We need the piece that holds the motor on the end of a linear stage. Take the screw's axis and the stage's end face as datum.

The stage's end is 42 wide, from 42 to 18 below the axis. It has M4 threads 33 apart, 32 below the axis, and 3 mm dowels standing 4 out, 35 apart, 38.5 below. Nothing may pass the end face inward, as a coupling turns 1 mm behind it.

Two motors must fit, one at a time. NEMA 23: flange 56.4 square, pilot 38.1 × 1.6, four M4 screws from the motor's side on a 47.14 square. NEMA 17: body 42.3 square, pilot 22, four M3 threads in the motor on a 31 square.

The larger motor weighs 0.8 kg, gives 1 N m, and must come off with its coupling hub, which sweeps 21.5 mm. The bed lies 42 below the axis. Indoors, 5,000 a year.

Both motors' faces can be cut in one set-up, so they share a centre. I mill the plate from 8 mm 6061-T6 bar, 56 wide and 69.7 high.

The NEMA 23 pilot sits in a 38.15 mm recess, 2 deep. The NEMA 17 body sits in a 42.5 mm square only 0.5 deep. Any deeper and it would eat the wall that centres the larger motor, which has 0.8 mm of straight contact after the lead-in. A 22 mm bore goes right through and passes the hub with 0.25 a side.

The 47.14 pattern is tapped M4 through the plate. The 31 pattern has clearance holes, counterbored 3.3 on the stage's side, because the lower two heads would otherwise meet the stage's end face.

The two fixing screws are sunk 4.3 deep. The dowel holes are 3.1 for 3 mm pins, so the plate can be shifted slightly before it is tightened.

The plate's foot ends 41.7 below the axis, 0.3 mm short of the bed. That play lets the plate sit 0.05 mm low, so a foot level with the stage's underside would hold the stage off the bed; this one still clears it by 0.25.

CAD program (CadQuery, mm):

```python
"""Motor plate.

Its origin is on the screw's axis, in the face toward the motor; y runs up, and z toward the stage, whose end face is at z = 8.
"""

import cadquery as cq

AXIS_Z = 42
EDGE = 0.3  # broken edges and lead-ins
SLIP = 0.05  # play of a register
CLEARANCE = {2.5: 2.9, 3: 3.4, 4: 4.5}
COUNTERBORE = {2.5: 5, 3: 6, 4: 7.5}
PORT_PITCH, PORT_Z = 33, 10  # the stage's M4 threads: spacing, and height over the bed
DOWEL_D = 3
DOWEL_PITCH = 35
DOWEL_Z = 3.5
DOWEL_IN_PLATE = 4.5
DOWEL_PLAY = 0.1
PLATE_T = 8
PLATE_CORNER_R = 1
PLATE_SINK = 4.3  # counterbores of the M4 heads
MOTOR_PLATE_W, MOTOR_PLATE_R = 56, 3
FOOT_GAP = 0.3  # over the bed, so that the dowels' play can't set the foot on it
NEMA23_PITCH, NEMA23_PILOT, NEMA23_RECESS = 47.14, 38.1, 2  # NEMA 23 face
NEMA23_SEAT = NEMA23_PILOT + SLIP  # it centres the motor
NEMA17_PITCH, NEMA17_PILOT, NEMA17_SIDE, NEMA17_R, NEMA17_RECESS, NEMA17_SINK = 31, 22, 42.5, 4, 0.5, 3.3  # NEMA 17 face; shallow, to leave the pilot a wall


def pair(pitch, y=0.0):
    return [(-pitch / 2, y), (pitch / 2, y)]


def square(pitch):
    return pair(pitch, -pitch / 2) + pair(pitch, pitch / 2)


def facing_back(z=0.0):
    """The plane across the screw at z that looks toward the motor."""
    return cq.Plane(origin=(0, 0, z), xDir=(-1, 0, 0), normal=(0, 0, -1))


def bore(d, depth, edge=EDGE):
    """A flat-bottomed bore with a lead-in, as a tool that goes down from z = 0."""
    return (
        cq.Workplane("XZ")
        .polyline([(0, 0), (d / 2 + edge, 0), (d / 2, -edge), (d / 2, -depth), (0, -depth)])
        .close()
        .revolve(360, (0, 0), (0, 1))
        .val()
    )


PORTS = pair(PORT_PITCH, PORT_Z - AXIS_Z)
DOWELS = pair(DOWEL_PITCH, DOWEL_Z - AXIS_Z)

plate = (
    cq.Workplane("XY", origin=(0, FOOT_GAP - AXIS_Z, 0))
    .box(MOTOR_PLATE_W, AXIS_Z - FOOT_GAP + MOTOR_PLATE_W / 2, PLATE_T, centered=(True, False, False))
    .edges("|Z and <Y").fillet(PLATE_CORNER_R)
    .edges("|Z and >Y").fillet(MOTOR_PLATE_R)
    .faces("|Z").edges().chamfer(EDGE)
)

recess = (
    cq.Workplane("XY")
    .box(NEMA17_SIDE, NEMA17_SIDE, NEMA17_RECESS, centered=(True, True, False))
    .edges("|Z").fillet(NEMA17_R)
)
seat = bore(NEMA23_SEAT, NEMA23_RECESS - NEMA17_RECESS).moved(facing_back(NEMA17_RECESS).location)
pilot = bore(NEMA17_PILOT, PLATE_T).moved(facing_back(NEMA23_RECESS).location)
plate = plate.cut(recess).cut(cq.Workplane(obj=seat)).cut(cq.Workplane(obj=pilot))

plate = (
    plate.copyWorkplane(cq.Workplane(facing_back()))
    .pushPoints(square(NEMA23_PITCH)).hole(4)
    .pushPoints(PORTS).cboreHole(CLEARANCE[4], COUNTERBORE[4], PLATE_SINK)
    .copyWorkplane(cq.Workplane("XY", origin=(0, 0, PLATE_T)))
    .pushPoints(square(NEMA17_PITCH)).cboreHole(CLEARANCE[3], COUNTERBORE[3], NEMA17_SINK)
)

dowel_hole = cq.Workplane(obj=bore(DOWEL_D + DOWEL_PLAY, DOWEL_IN_PLATE))
for x, y in DOWELS:
    plate = plate.cut(dowel_hole.translate((x, y, PLATE_T)))

result = plate
```
